We need the five black keys of one octave, as one piece, for a small keyboard. x runs back from the case front, y rightward from the octave's low end, z up from the panel face.

Naturals, tops near z=0, leave 11 mm slots from x=36 back, centred on y=18.2/40.9/75.9/98.5/121.1. The panel starts at x=86. Seat: z=-10, x=91.5–98.3, within the 137.9 mm octave; 2.9 mm screws at y=5/47.5/88/133; pins at y=15/99, 3.2 mm at the seat, tapering 6° a side. Other spines lie above z=-8.4.

Each swings 5.5° about x=84.7 and returns, between a ledge above (z=-17.5, x=34.6–37.2, in a 7 mm window) and felt below (z=-13.9 at x=44, 8 mm long, rising 5.5° rearward). It presses a silicone dome, top z=-9.5, x=58–70; a circuit board lies at z=-16.

A leaning hand may put 50 N on one key, even at its rear. 400,000 a year, glossy, for a million strokes.

Hinge, spring and key are one ABS moulding; a polished tool gives the gloss. Each key hangs from a 1.6 mm spine on a forked web 16.5 mm long. Mean strain over the stroke is 0.096 x 0.65 / 16.5 = 0.4%. Roots are blended; life is to be tested.

The key is 9.8 mm wide at its foot, 0.6 mm clear of the naturals each side, and drafted 2.5°. Its crest stands 6 mm above the panel and drops 4.1 mm, so a pressed sharp still stands proud.

A toe hooks under the ledge. Three cross ribs press the dome, 0.5 mm into it at rest, which stops rattle. Two more, with the walls, land flat on the felt.

The web can't carry a hand, so a fin through its fork ends 0.3 mm above the board, right under the hinge, where a stroke doesn't lower it. Its foot takes 50 N / 1.8 mm² = 28 MPa. The heel is cored from the rear, by the tool's one slide.

The part in CadQuery (millimetres):

```python
"""Sharp keys. Here y runs leftward from the octave's low end, so a place 15 mm to the right of it is at y = -15."""

from math import radians, tan
import cadquery as cq

HALF = 159
DRAFT = 0.6
FIT = 0.3
WELL_X = 86
CLEAR_D = 3.2
PITCH = 19.7
KEY_WALL = 1.3
KEY_TOP = 1.7
OCTAVE = 7 * PITCH
SHARPS = (18.2, 40.9, 75.9, 98.5, 121.1)
SHARP_W = 9.8
SHARP_DRAFT = 2.5
HEEL_X = 85
HEEL_Z = -1
NOSE_X, CREST_X, CREST_Z, SHARP_HEEL_Z = 38, 42, 6, 1
KEY_Z = -10
WEB_X, WEB_T, WEB_W, FORK_W, ROOT_R = 75, 1, 9.4, 3.4, 1
SPINE_X, SPINE_W, SPINE_T = 91.5, 6.8, 1.6
HINGE_X, SPINE_MID, BACK_X = 84.7, SPINE_X + SPINE_W / 2, WEB_X - 1.7
SPINE_HOLES = (5, 47.5, 88, 133)
SPINE_PINS = (15, 99)
PIN_D = 3.2
PIN_TAPER = 6
PIN_PLAY = 0.06
FIN_T, FIN_FOOT, FIN_GAP, KEY_RIB, SHARP_ROOF_Z = 1.5, 1.6, 0.3, 1, 0
TOE_L = 2.8
TOE_W = 6
TOE_T = 1.5
LEG_T = 2
SHARP_TOE_Z = -17.5
CUSHION_X = 44
CUSHION_W = 8
KEY_BOARD_Z = -16
DOME_X = 64


def slope(angle):
    return tan(radians(angle))


def block(x0, x1, y0, y1, root, tip, r=0):
    """A drafted block that grows from the level root, and has these sizes at the level tip."""
    more = abs(tip - root) * slope(DRAFT)
    way = 1 if tip > root else -1
    size = x1 - x0 + 2 * more, y1 - y0 + 2 * more
    plane = cq.Workplane(cq.Plane(((x0 + x1) / 2, (y0 + y1) / 2, root), (1, 0, 0), (0, 0, way)))
    if r:
        outline = plane.placeSketch(cq.Sketch().rect(*size).vertices().fillet(r + more))
    else:
        outline = plane.rect(*size)
    return outline.extrude(abs(tip - root), taper=DRAFT)


def across(points, half=HALF + 1):
    """An outline in x and z, run along the keyboard."""
    return cq.Workplane("XZ").polyline(points).close().extrude(half, both=True)


def web(level):
    top = level + SPINE_T
    profile = [
        (WEB_X - 0.8, level), (WEB_X, level), (SPINE_X - 1, top - WEB_T), (SPINE_X, level), (SPINE_X + 1, level),
        (SPINE_X + 1, top), (WEB_X, top), (WEB_X, top + 1.2), (WEB_X - 0.8, top + 1.2),
    ]
    return (
        across(profile, WEB_W)
        .edges(cq.NearestToPointSelector((SPINE_X - 1, 0, top - WEB_T))).fillet(3)
        .edges(cq.NearestToPointSelector((WEB_X, 0, top))).fillet(ROOT_R)
        .intersect(block(BACK_X, SPINE_MID, -WEB_W / 2, WEB_W / 2, top + 2, level - 2))
        .cut(block(BACK_X, SPINE_X, -FORK_W / 2, FORK_W / 2, level - 2, top + 2, r=FORK_W / 2 - 0.1))
    )


def fin(level, roof):
    top, foot, back = level + SPINE_T, KEY_BOARD_Z + FIN_GAP, HINGE_X + FIN_FOOT / 2
    plan = [(BACK_X, -FIN_T / 2), (WELL_X, 0.12 - FIN_T / 2), (WELL_X, FIN_T / 2 - 0.12), (BACK_X, FIN_T / 2)]
    upper = cq.Workplane("XY", origin=(0, 0, top)).polyline(plan).close().extrude(roof - top)
    lower = (
        cq.Workplane(cq.Plane((0, 0, top), (1, 0, 0), (0, 0, -1)))
        .polyline(plan).close()
        .extrude(top - foot, taper=DRAFT)
    )
    side = [
        (WEB_X - 0.8, KEY_Z), (WEB_X, KEY_Z), (back - FIN_FOOT, foot), (back, foot),
        (back + 0.2, top), (HEEL_X - 0.6, roof), (WEB_X - 0.8, roof),
    ]
    return upper.union(lower).intersect(across(side))


def sharp(level):
    """A hollow key with ribs over its dome and its cushion, a toe, its web and its fin."""
    x0 = 30
    plan = cq.Workplane("XY", origin=((x0 + SPINE_X) / 2, 0, KEY_Z))
    # The rear goes up the rear wall, then out over the web
    side = [
        (NOSE_X, KEY_Z), (WEB_X - 0.1, KEY_Z), (WEB_X, level + SPINE_T), (WEB_X, HEEL_Z - 0.1), (HEEL_X, HEEL_Z),
        (HEEL_X - 0.2, SHARP_HEEL_Z), (CREST_X, CREST_Z), (NOSE_X + 0.2, 0),
    ]
    inside = [
        (NOSE_X + LEG_T, KEY_Z), (BACK_X, KEY_Z), (BACK_X - 0.2, SHARP_HEEL_Z - KEY_TOP + 1.4),
        (CREST_X + 1, CREST_Z - KEY_TOP), (NOSE_X + LEG_T + 0.2, 0),
    ]

    hollow = (
        plan.rect(SPINE_X - x0 - 2 * KEY_WALL, SHARP_W - 2 * KEY_WALL)
        .extrude(15, taper=SHARP_DRAFT)
        .intersect(across(inside))
    )
    for x in (DOME_X - 5, DOME_X, DOME_X + 5, CUSHION_X + 2, CUSHION_X + CUSHION_W - 1.5):
        hollow = hollow.cut(block(x - KEY_RIB / 2, x + KEY_RIB / 2, -PITCH, PITCH, CREST_Z, KEY_Z))

    x, z = NOSE_X, SHARP_TOE_Z
    leg = across([
        (x, KEY_Z), (x - 0.1, z), (x - TOE_L, z), (x - TOE_L, z - TOE_T), (x + LEG_T - 0.1, z - TOE_T), (x + LEG_T, KEY_Z),
    ]).intersect(block(0, DOME_X, -TOE_W / 2, TOE_W / 2, KEY_Z, z - TOE_T))

    body = plan.rect(SPINE_X - x0, SHARP_W).extrude(17, taper=SHARP_DRAFT).intersect(across(side))
    body = (
        body.faces().filter(lambda f: f.normalAt().z > 0.3)
        .edges().filter(lambda e: e.Center().x < HEEL_X - 1)
        .fillet(0.8)
    )

    # the heel is cored from the rear
    core = across([
        (WEB_X, HEEL_Z - 1), (WEB_X, SHARP_ROOF_Z - 0.1), (HEEL_X, SHARP_ROOF_Z), (HEEL_X, HEEL_Z - 1),
    ], 3.2)
    return body.cut(hollow).union(leg).cut(core).union(web(level)).union(fin(level, SHARP_ROOF_Z + 0.4))


level = KEY_Z
length = OCTAVE

# Keys on a spine. An octave is two interleaved combs of naturals and one of sharps, stacked on shared screws and pins
d = PIN_D + PIN_PLAY
spine = (
    block(SPINE_X, SPINE_X + SPINE_W, FIT - length, -FIT, level + SPINE_T, level, r=1)
    .copyWorkplane(cq.Workplane("XY", origin=(SPINE_MID, 0, level + SPINE_T)))
    .pushPoints([(0, -h) for h in SPINE_HOLES])
    .hole(CLEAR_D)
)

# A round hole for one pin and a slot for the other
pin_holes = (
    cq.Workplane("XY", origin=(SPINE_MID, 0, level))
    .moveTo(0, -SPINE_PINS[0]).circle(d / 2)
    .moveTo(0, -SPINE_PINS[1]).slot2D(d + 2 * FIT, d, 90)
    .extrude(SPINE_T, taper=PIN_TAPER)
)

result = spine.cut(pin_holes)
key = sharp(level)
for place in SHARPS:
    result = result.union(key.translate((0, -place, 0)))
```
